Keeps a sprung piston inside a pipette's shaft while the shaft is off the handle.

- Datum: the shaft's upper end face.
- Shaft: PVDF, with an M10 × 0.75 female thread 4 deep from the datum.
- Piston's head: 8.4 across, edges broken 0.2. In use its top comes up to 4 below the datum and must touch nothing; when released it has to be caught, with 3 N behind it.
- Drive magnet: 6 across, passing through the middle from above each time the shaft is screwed in, perhaps a little off centre. Air must pass as well.
- Handle: the shaft enters through an M14 × 1.5 thread, 12.38 inside its crests. Above the datum there is 2.5 of height.
- Opened only for service, with a simple tool.
- Goes through the autoclave, 121 °C, fitted. 20,000 a year.

Fitted in a PVDF thread and heated with it, the cap is best made of PVDF too, so that both expand alike. It is moulded, thread included, and parted under the rim.

The threaded plug is 3.5 mm long, so its lower face is 0.5 mm above the piston's head at full draw and catches it just beyond. The opening there is 7.8 mm wide and narrows to 7.0 mm, so the 8.4 mm head cannot pass.

The 7 mm bore leaves the 6 mm magnet 0.5 mm a side, which also lets the shaft breathe. The bore flares to 8.4 mm at the top and is chamfered at the bottom, so an off-centre magnet is led in both ways.

The rim stops the cap on the shaft's end. It is 11.8 mm across, to pass the 12.38 mm crests, and 2 mm high. A slot across it, 1.6 mm wide and 1 mm deep, takes a thin coin or a broad screwdriver.

The part in CadQuery (millimetres):

```python
"""Spring cap."""

import cadquery as cq

MAGNET_D = 6
PLUG_D = 10
PLUG_L = 3.5
PLUG_LEAD = 0.4
PLUG_RIM = 2
PLUG_RIM_D = 11.8

bore = MAGNET_D / 2 + 0.5
cap = (
    cq.Workplane("XZ")
    .polyline([
        (bore, 2 * PLUG_LEAD - PLUG_L),
        (bore + PLUG_LEAD, -PLUG_L),
        (PLUG_D / 2, -PLUG_L),
        (PLUG_D / 2, 0),
        (PLUG_RIM_D / 2, 0),
        (PLUG_RIM_D / 2 - 0.1, PLUG_RIM),
        (bore + 0.7, PLUG_RIM),
        (bore + 0.05, 0),
    ])
    .close()
    .revolve(360, (0, 0, 0), (0, 1, 0))
)

# coin slot
slot = cq.Workplane("XY", origin=(0, 0, PLUG_RIM)).box(1.6, PLUG_RIM_D, PLUG_RIM)

result = cap.cut(slot)
```
